- Holds the idler of a robot's toothed belt and lets the belt be tensioned.
- Datum: the beam's top face under the idler's axis, with the belt slack.
- Idler: 22 mm wide, 66 mm across its flanges, on two bearings of 12 mm bore with a 3 mm spacer at each side. Its middle is 24 mm up. The belt's back runs 33 mm from the axis.
- Pull: two strands of 1,080 N each, toward the drive.
- Beam: one M8 thread, 42 mm from the axis toward the drive.
- On the other side a fixed post, its near face 68 mm from the axis, takes an M8 tension stud 24 mm up. The stud must not turn or come near the belt.
- Take-up: 14 mm, away from the drive.
- A cover leaves 84 mm of width and 50 mm of height. 300 a year.

Two strands pull 2,160 N on the axle, so both its ends need holding. The fork is a C milled from S235 and zinc plated, with a 28.2 mm gap for idler and spacers. Both 12 mm holes are reamed in line, and a set screw in the upper cheek keeps the axle in.

The stud is locked in the fork's 12 mm back, level with the belt, so it moves with the fork and its tip never nears the belt. Each cheek passes 1,080 N into the back, up to 19 mm from the stud: 20.5 N m on 20 × 12 mm of steel beside the thread, or 43 MPa. The back's inner face is 38 mm from the axis, 5 mm clear of the belt.

A 10 mm tongue reaches toward the drive. Its slot, 23 × 9 mm, gives the M8 clamping screw the 14 mm of take-up.

CAD program (FreeCAD, mm):

```python
"""Idler fork. The tension stud is locked in its back and moves with it; a screw through the slot then clamps it to the beam."""

import FreeCAD as App
import Part
from FreeCAD import Vector

X, Y, Z = Vector(1, 0, 0), Vector(0, 1, 0), Vector(0, 0, 1)
CLEAR = {3: 3.4, 4: 4.5, 5: 5.5, 6: 6.6, 8: 9, 10: 11, 16: 17.5}
TOP_Z = 338
TOP_T = 12
BEAM_H = 100
BEAM_Z = TOP_Z + TOP_T
BEAM_TOP = BEAM_Z + BEAM_H
BELT_Z = 474
BEARING = (12, 28, 8)  # 6001
FORK_X, FORK_W, FORK_H, FORK_GAP, FORK_BACK = (-16, 50), 28, 46, (10, 38.2), 12  # from the idler's axis
FORK_TONGUE = -68
FORK_BOLT_X = -42
TAKE_UP = 14


def drill(shape, point, way, d, depth):
    return shape.cut(Part.makeCylinder(d / 2, depth, Vector(*point), way))


def round_corners(shape, corners, radius):
    """Rounds the edges along Y through the (x, z) corners."""
    middles = [Vector(x, 0, z) for x, z in corners]
    edges = [e for e in shape.Edges if any((e.CenterOfMass - m).Length < 0.001 for m in middles)]
    return shape.makeFillet(radius, edges)


def slot(x, length, width, height):
    """An upright slot along X from z = 0, with its middle at x."""
    r = width / 2
    left, right = x - length / 2 + r, x + length / 2 - r
    edges = [
        Part.LineSegment(Vector(left, -r, 0), Vector(right, -r, 0)).toShape(),
        Part.Arc(Vector(right, -r, 0), Vector(right + r, 0, 0), Vector(right, r, 0)).toShape(),
        Part.LineSegment(Vector(right, r, 0), Vector(left, r, 0)).toShape(),
        Part.Arc(Vector(left, r, 0), Vector(left - r, 0, 0), Vector(left, -r, 0)).toShape(),
    ]
    return Part.Face(Part.Wire(edges)).extrude(Z * height)


def idler_fork_body():
    (front, back), (low, high) = FORK_X, FORK_GAP
    throat = back - FORK_BACK
    corners = [(FORK_TONGUE, 0), (back, 0), (back, FORK_H), (front, FORK_H), (front, high), (throat, high), (throat, low), (FORK_TONGUE, low)]
    points = [Vector(x, -FORK_W / 2, z) for x, z in corners]
    fork = Part.Face(Part.makePolygon(points + points[:1])).extrude(Y * FORK_W)
    fork = round_corners(fork, [(back, FORK_H)], 3)
    fork = round_corners(fork, [(throat, high), (throat, low)], 4.5)
    fork = drill(fork, (0, 0, 0), Z, BEARING[0], FORK_H)
    fork = drill(fork, (back, 0, BELT_Z - BEAM_TOP), Vector(-1, 0, 0), 8, FORK_BACK)
    fork = drill(fork, (front, 0, (high + FORK_H) / 2), X, 4, -front)  # set screw on the axle
    return fork


fork = idler_fork_body()
fork = fork.cut(slot(FORK_BOLT_X - TAKE_UP / 2, TAKE_UP + CLEAR[8], CLEAR[8], FORK_GAP[0]))

result = fork
Part.show(result)
```
